A drone's arm folds sideways for transport. This part is the fixed half of the joint. Datum: tube axis at the joint face, x outward, y toward the hinge, z up.

- The fixed tube, 35 mm outside and 33 inside, ends at x = -10. It has a 4.5 mm cross hole along y at x = -35.
- A vertical 6 mm hinge pin stands at y = 25 and grips a height of 42. The arm's knuckle on it is 21.8 high, with a radius of 6.
- In flight an M6 screw with a 7.6 mm neck pulls the arm shut with 4 kN at y = -32, z = -9. Its 14 mm washer seats at x = -9.
- Folded 90 degrees, the arm's side lies at x = -6. The same screw then enters at y = 35, z = -9, seated at x = -15.
- An 8 mm cable runs through the joint. At the front joint a second one leaves downward at x = -24, through a 12 mm hole in the tube's underside and a rubber grommet to suit.
- The pin takes 2.4 kN; a hard landing adds 77 N m.
- Outdoor use; 600 a year.

The joint needs a tube socket, a fork and two screw ears in fixed relation, so I mill them as one piece of 6061-T6 in two set-ups. The pin and screw holes are finished in a jig, and the part is anodised.

The socket is bored 35.2, which leaves 0.1 a side for adhesive, with a cross bolt as well. A lip with a 30 mm way stops the tube and passes the cable. A 12 mm hole underneath takes the second cable and its grommet.

The fork has two eyes 10 high. The pin's 2.4 kN presses them with 2,400 / (2 x 10 x 6) = 20 MPa. The slot is 6.1 deep, so its floor stops the arm at 90 degrees.

The head is 15 thick. At the root of the lock ear, 4 kN x 11.5 mm on about 1,300 mm³ gives 35 MPa. A 15 mm recess brings the washer to its seat. The screw holes are 8 mm: the M6 tip has 1 mm a side to find its thread, but the 7.6 mm neck behind it only 0.2. The knuckle's float in the slot can take 0.1 of that, so the jig must line the holes up with the arm's threads within 0.1.

CAD program (build123d, mm):

```python
"""Fold root. Forked half, with an ear for the lock screw on each side; the floor of the hinge slot stops the arm at 90 degrees."""

from build123d import *

M4_CLEAR = 4.5
LEAD_IN = 0.5
FOLD_L = 44
FOLD_HEAD = 15
FOLD_LIP = 10
FOLD_AF, FOLD_H, FOLD_BORE, FOLD_WAY, FOLD_WAY_EDGE = 41, 42, 35.2, 30, 1
FOLD_PIN_Y, KNUCKLE_R, KNUCKLE_H, KNUCKLE_PLAY = 25, 6, 22, 0.1
SLOT_CORNER = 2.5
FOLD_CHEEK, FOLD_SIDE = FOLD_PIN_Y - KNUCKLE_R - SLOT_CORNER, FOLD_PIN_Y + KNUCKLE_R
FOLD_BOLT_X, FOLD_EXIT_X, FOLD_EXIT_D = 35, 24, 12
PIN_D = 6
LOCK_Y, LOCK_Z, PARK_X = -32, -9, 10  # through a second ear, the same screw holds the folded arm
LOCK_HOLE = 8
LOCK_EAR = 9
LOCK_EDGE = 8.5
LOCK_RECESS = 15
UP = (Align.CENTER, Align.CENTER, Align.MIN)
FLIP = Rot(180, 0, 0)


def facing(point, way):
    """The place at point whose z runs along way."""
    return Plane(point, z_dir=way).location


def section(points, plane=Plane.XZ):
    with BuildSketch(plane) as sketch:
        Polygon(*points, align=None)
    return sketch.sketch


def rod(d, length, *places):
    """Round stock that rises by length from each place."""
    with Locations(*places):
        Cylinder(d / 2, length, align=UP)


def hole(d, length, *places):
    with Locations(*places):
        Cylinder(d / 2, length, align=UP, mode=Mode.SUBTRACT)


def countersink(d, *places):
    """90 degree sinks, d across at each place, which looks out of the face."""
    with Locations(*places):
        Cone(0, d / 2, d / 2, align=(Align.CENTER, Align.CENTER, Align.MAX), mode=Mode.SUBTRACT)


PARK_Y = FOLD_PIN_Y + PARK_X
TONGUE_HEAD = [(FOLD_SIDE, FOLD_H / 2), (-12, FOLD_H / 2), (LOCK_Y - LOCK_EDGE, LOCK_Z + 5), (LOCK_Y - LOCK_EDGE, LOCK_Z - 5), (LOCK_Y + 4, -FOLD_H / 2), (FOLD_SIDE, -FOLD_H / 2)]  # y, z
ROOT_HEAD = TONGUE_HEAD + [(PARK_Y + 7, LOCK_Z - 5), (PARK_Y + 7, LOCK_Z + 4)]


def fold_half(way, head):
    """What both halves of a fold share; it lies toward way along x from the joint's face."""
    with BuildPart() as part:
        with BuildSketch(Plane.YZ):
            RegularPolygon(FOLD_AF / 2, 8, major_radius=False, rotation=22.5)
        extrude(amount=way * FOLD_L)
        extrude(section(head, Plane.YZ), FOLD_HEAD, dir=(way, 0, 0))
        rod(2 * KNUCKLE_R, FOLD_H, (0, FOLD_PIN_Y, -FOLD_H / 2))
        hole(PIN_D, FOLD_H, (0, FOLD_PIN_Y, -FOLD_H / 2))
        hole(FOLD_WAY, FOLD_L, facing((0, 0, 0), (way, 0, 0)))
        hole(FOLD_BORE, FOLD_L, facing((way * FOLD_LIP, 0, 0), (way, 0, 0)))
        countersink(FOLD_BORE + 2 * LEAD_IN, facing((way * FOLD_L, 0, 0), (way, 0, 0)))
        countersink(FOLD_WAY + 2 * FOLD_WAY_EDGE, facing((0, 0, 0), (-way, 0, 0)))
        hole(M4_CLEAR, 2 * FOLD_AF, facing((way * FOLD_BOLT_X, -FOLD_AF, 0), (0, 1, 0)))
    return part.part


SLOT_L = 24
SLOT_DEPTH = KNUCKLE_R + KNUCKLE_PLAY
SLOT_Y = FOLD_CHEEK + SLOT_L / 2
LOCK_PLACE, PARK_PLACE = facing((-LOCK_EAR, LOCK_Y, LOCK_Z), (-1, 0, 0)), facing((-FOLD_HEAD, PARK_Y, LOCK_Z), (-1, 0, 0))

with BuildPart() as part:
    add(fold_half(-1, ROOT_HEAD))
    with BuildSketch(Plane.YZ):
        with Locations((SLOT_Y, 0)):
            RectangleRounded(SLOT_L, KNUCKLE_H, SLOT_CORNER)
        with Locations((FOLD_SIDE + SLOT_L / 2, 0)):
            Rectangle(SLOT_L, FOLD_H)
    extrude(amount=SLOT_DEPTH, both=True, mode=Mode.SUBTRACT)
    hole(LOCK_RECESS, FOLD_HEAD, LOCK_PLACE)
    hole(LOCK_HOLE, FOLD_HEAD, LOCK_PLACE * FLIP, PARK_PLACE * FLIP)
    countersink(LOCK_HOLE + 2 * LEAD_IN, LOCK_PLACE, PARK_PLACE)
    hole(FOLD_EXIT_D, FOLD_H / 2, (-FOLD_EXIT_X, 0, -FOLD_H / 2))

result = part.part
```
